Housing for a phone turner's pan drive. Origin: pan axis at table height; x right, y rear, z up.
- Pins 2 x 20 upright at (18.98, 2.54), top z 48.4, and (16.38, -11.47), top z 53.
- Gears to clear: radius 10.5 on the first pin, up to z 41.4; 11.6 on the second at z 37 to 40, its pinion (radius 5) up to 47.8; 16.5 on the axis at z 42.6 to 47.6.
- The last gear's sleeve, 13.5 across, needs guiding near z 50: 140 N, 8 rpm.
- A motor reaches z 41.7; its wires leave at the left.
- Hold up a 19 mm bearing's outer ring at z 64.3.
- Three 2.2 mm screws at radius 15.2 (30°, 150°, 270°) enter deck bosses ending at z 62.8, clamping a shell wall whose underside is z 64.
- Circuit board against y = -25.7, screws at x ±11, z 48.1.
- Lid at z 26, three screws.
- 200,000 a year.

Gear centres decide how this drive runs, so the journal and both pin holes are formed by one core. The case is injection moulded in ABS, open at the bottom, with 1.5 mm walls.

Its plan is a round of 31.4 mm radius with a lobe for each pin's gear, cut flat at the front for the board. A ceiling at z 42 clears the motor. Only the last gear and the second pinion need more height, so low domes rise over those two.

The pin holes are 0.02 under size and hold the pins by a press fit. The first pin's boss stands half outside the dome, so its two halves leave the mould in opposite ways. Inside, it widens upward to let the core out. Carried on outside, that cone would grow from 4.33 mm across at z 43.5 to 4.46 at z 49.7, and catch in the upper mould half by about 0.065 mm. The part outside the dome therefore narrows upward, from 4.6 across to 4.47. The journal is 13.8 wide and 3 long, about 0.13 mm a side round the sleeve; greased plastic is enough at 8 rpm.

Above it a hollow tower reaches the bearing and bears on the outer ring only. Three turrets carry the deck screws. Their tops meet the shell's wall, and sockets in them centre the deck's bosses. A notch at the left lets the wires out.

The model, in FreeCAD:

```python
"""Gear case."""

import math
import FreeCAD as App
import Part
from FreeCAD import Vector

DRAFT = 0.6  # degrees, on deep walls along a pull
PILOT_D = 1.8
CLEAR_D = 2.4
HEAD_ROOM = 4.8
BOSS_D = 5
SEAT_Z = 66
TOP_WALL_Z = SEAT_Z - 2
GAP = 0.15  # between mouldings that lie side by side
DECK = [(37, 41.3, 35, 35, 0), (43, 39.4, 33, 33, 0), (49, 37.1, 31.1, 31, 0), (55, 34.4, 29.3, 29, 0), (60, 31.8, 28, 27.5, 0),
        (64, 29.4, 27.1, 26.6, 0), (66, 28.1, 26.75, 26.25, 0), (68, 26.9, 26.35, 26.05, 0), (69.7, 25.9, 25.6, 25.85, 0), (71.3, 24.9, 24.3, 25.5, 0)]
DECK_Z = DECK[-1][0]
DECK_UNDER = DECK_Z - 2
BUTTON_Z = 48.1
BEARING_D = 19
BEARING_W = 5
BEARING_Z = DECK_UNDER - BEARING_W
SLEEVE_D = 13.2
TURRET_R, TURRET_ANGLES = 15.2, (30, 150, 270)
TURRET_SOCKET_Z, TURRET_SEAT_Z = TOP_WALL_Z - 1.2, TOP_WALL_Z - 3
FINE = 0.5
COARSE = 0.8
FIRST_PINION = 12
SECOND_WHEEL = 45
SECOND_PINION = 10
OUTPUT_WHEEL = 40
PIN_D = 2
PIN_L = 20
FIRST_PIN_Z = 28.4
SECOND_PIN_Z = 33
WORM_Z = 34.2
PIN_GRIP = 0.02
SECOND_ANGLE, FIRST_ANGLE, MOTOR_ANGLE = -35, 79.5, 15
CASE_Z = 26
CEILING_Z = 42
DOME_Z = 48.4
CASE_WALL = 1.5
CASE_R, FIRST_LOBE_R, SECOND_LOBE_R, DOME_R, CASE_FRONT, CASE_DRAFT = 31.4, 12.9, 14.3, 19.5, 25.7, 2
PINION_DOME_R, JOURNAL_L, EAR_BACK, JOURNAL_D = 7.4, 3, 18.4, SLEEVE_D + 0.6
NOTCH_ANGLE = MOTOR_ANGLE + 174
LID_SCREWS = [(12.5, 24.8), (-22.8, -16), (1, -22.4)]
BOARD_SCREW_X = 11


def polar(r, angle):
    return Vector(r * math.cos(math.radians(angle)), r * math.sin(math.radians(angle)), 0)


def slope(angle):
    return math.tan(math.radians(angle))


SECOND_AT = polar(COARSE * (SECOND_PINION + OUTPUT_WHEEL) / 2, SECOND_ANGLE)
FIRST_AT = SECOND_AT + polar(FINE * (FIRST_PINION + SECOND_WHEEL) / 2, FIRST_ANGLE)
PINS = [(FIRST_AT, FIRST_PIN_Z), (SECOND_AT, SECOND_PIN_Z)]


def peg(at, d, z0, z1, draft=DRAFT):
    """A round boss or hole, d across at z0, that narrows toward z1 by its draft."""
    start = Vector(at[0], at[1], z0)
    way = Vector(0, 0, math.copysign(1, z1 - z0))
    h = abs(z1 - z0)
    if draft:
        return Part.makeCone(d / 2, d / 2 - h * slope(draft), h, start, way)
    return Part.makeCylinder(d / 2, h, start, way)


def rectangle(x0, x1, y0, y1, z, r=0):
    """A rectangular wire at height z; r rounds its corners."""
    if not r:
        return Part.makePolygon([Vector(x0, y0, z), Vector(x1, y0, z), Vector(x1, y1, z), Vector(x0, y1, z), Vector(x0, y0, z)])
    corners = ((x1 - r, y1 - r, 0), (x0 + r, y1 - r, 90), (x0 + r, y0 + r, 180), (x1 - r, y0 + r, 270))
    arcs = [Part.makeCircle(r, Vector(x, y, z), Vector(0, 0, 1), angle, angle + 90) for x, y, angle in corners]
    edges = []
    for arc, following in zip(arcs, arcs[1:] + arcs[:1]):
        edges += [arc, Part.makeLine(arc.Vertexes[-1].Point, following.Vertexes[0].Point)]
    return Part.Wire(edges)


def pad(xs, ys, z0, z1, draft=DRAFT, r=0):
    """A rib, block or pocket that spans xs and ys at z0 and narrows toward z1 by its draft; r rounds its corners."""
    ends = []
    for z, less in ((z0, 0), (z1, abs(z1 - z0) * slope(draft))):
        ends.append(rectangle(xs[0] + less, xs[1] - less, ys[0] + less, ys[1] - less, z, r - less if r else 0))
    return Part.makeLoft(ends, True, True)


def lead_in(at, d, z, way, size=0.3):
    """The chamfer at the mouth of a hole that runs from z the given way."""
    return peg(at, d + 2 * size, z, z + way * (size + 0.1), 45)


def pilot(at, z0, z1, d=PILOT_D, draft=DRAFT):
    """A cored hole for a thread-forming screw or a pin."""
    return peg(at, d, z0, z1, draft).fuse(lead_in(at, d, z0, math.copysign(1, z1 - z0)))


def around(size):
    return -size / 2, size / 2


def case_outline(z0, z1, less=0, draft=CASE_DRAFT, front=CASE_FRONT):
    """The gear case's plan: a round with a lobe for each compound gear and a flat for the board."""
    body = peg((0, 0), 2 * (CASE_R - less), z0, z1, draft)
    lobes = [peg(at, 2 * (r - less), z0, z1, draft) for at, r in ((FIRST_AT, FIRST_LOBE_R), (SECOND_AT, SECOND_LOBE_R))]
    body = body.multiFuse(lobes).removeSplitter()
    return body.common(pad(around(90), (less - front, 50), z0, z1, DRAFT if less else 0))


def wire_notch():
    """The way out of the gear case for the motor's wires."""
    notch = pad((CASE_R - 3, CASE_R + 1), around(7), CASE_Z, WORM_Z + 2)
    return notch.rotated(Vector(0, 0, 0), Vector(0, 0, 1), NOTCH_ANGLE)


bevel, shoulder, dome = CEILING_Z + CASE_WALL - 1.4, CEILING_Z + CASE_WALL, DOME_Z + CASE_WALL

# outside
case = case_outline(CASE_Z, bevel)
outside = [case_outline(bevel, shoulder, (bevel - CASE_Z) * slope(CASE_DRAFT), draft=45, front=CASE_FRONT + 5)]
for at, r in (((0, 0), DOME_R), (SECOND_AT, PINION_DOME_R)):
    outside.append(peg(at, 2 * r, shoulder, dome, draft=1))
outside.append(peg(FIRST_AT, 4.6, shoulder, FIRST_PIN_Z + PIN_L + 1.3))  # the first pin's boss outside the dome: narrows upward, with the upper mould half
tower = peg((0, 0), BEARING_D - 0.05, BEARING_Z, dome, draft=-DRAFT)  # tower: holds the bearing's outer ring up
outside.append(tower.makeChamfer(0.3, [e for e in tower.Edges if e.CenterOfMass.z > BEARING_Z - 0.01]))
for angle in TURRET_ANGLES:
    outside.append(peg(polar(TURRET_R, angle), 7.6, TOP_WALL_Z, dome, draft=-DRAFT))
for side in (-1, 1):
    outside.append(pad((side * BOARD_SCREW_X - 2.1, side * BOARD_SCREW_X + 2.1), (-CASE_FRONT - 1, -EAR_BACK), shoulder, BUTTON_Z + 2.6, r=0.8))
case = case.multiFuse(outside).removeSplitter()
case = case.cut(Part.makeBox(100, 10, 100, Vector(-50, -CASE_FRONT - 10, 0)))

# inside
inside = [case_outline(CASE_Z, CEILING_Z, CASE_WALL)]
for at, r in (((0, 0), DOME_R), (SECOND_AT, PINION_DOME_R)):
    inside.append(peg(at, 2 * (r - CASE_WALL), CEILING_Z, DOME_Z, 1))
inside.append(peg((0, 0), JOURNAL_D, DOME_Z, DOME_Z + JOURNAL_L))  # greased plain journal for the output gear's sleeve, at 8 rpm
inside.append(lead_in((0, 0), JOURNAL_D, DOME_Z, 1))
inside.append(peg((0, 0), 16, BEARING_Z, DOME_Z + JOURNAL_L))
for angle in TURRET_ANGLES:
    inside.append(peg(polar(TURRET_R, angle), HEAD_ROOM, TURRET_SEAT_Z, DOME_Z, -DRAFT))
    inside.append(peg(polar(TURRET_R, angle), CLEAR_D, TURRET_SEAT_Z, TOP_WALL_Z, 0))
    inside.append(peg(polar(TURRET_R, angle), BOSS_D + GAP, TURRET_SOCKET_Z, TOP_WALL_Z, -8))
case = case.cut(inside).removeSplitter()

# bosses and their holes
bosses = [
    peg(FIRST_AT, 4.3, CEILING_Z, DOME_Z + 0.5, draft=-DRAFT),  # the same boss inside the dome: narrows downward, with the core
    peg(SECOND_AT, 4.6, dome, SECOND_PIN_Z + PIN_L + 1.5),
]
holes = []
for (at, z), mouth in zip(PINS, (CEILING_Z, DOME_Z)):
    holes.append(pilot(at, mouth, z + PIN_L, PIN_D - PIN_GRIP, draft=0))
for at in LID_SCREWS:
    bosses.append(peg(at, BOSS_D - 0.3, CASE_Z, CEILING_Z, draft=-DRAFT))
    holes.append(pilot(at, CASE_Z, CEILING_Z - 1))
for side in (-1, 1):
    hole = pilot((side * BOARD_SCREW_X, BUTTON_Z), CASE_FRONT, EAR_BACK - 0.5)
    holes.append(hole.rotated(Vector(0, 0, 0), Vector(1, 0, 0), 90))  # from the front
holes.append(wire_notch())
case = case.multiFuse(bosses).removeSplitter()
case = case.cut(holes)

result = case.removeSplitter()
Part.show(result)
```
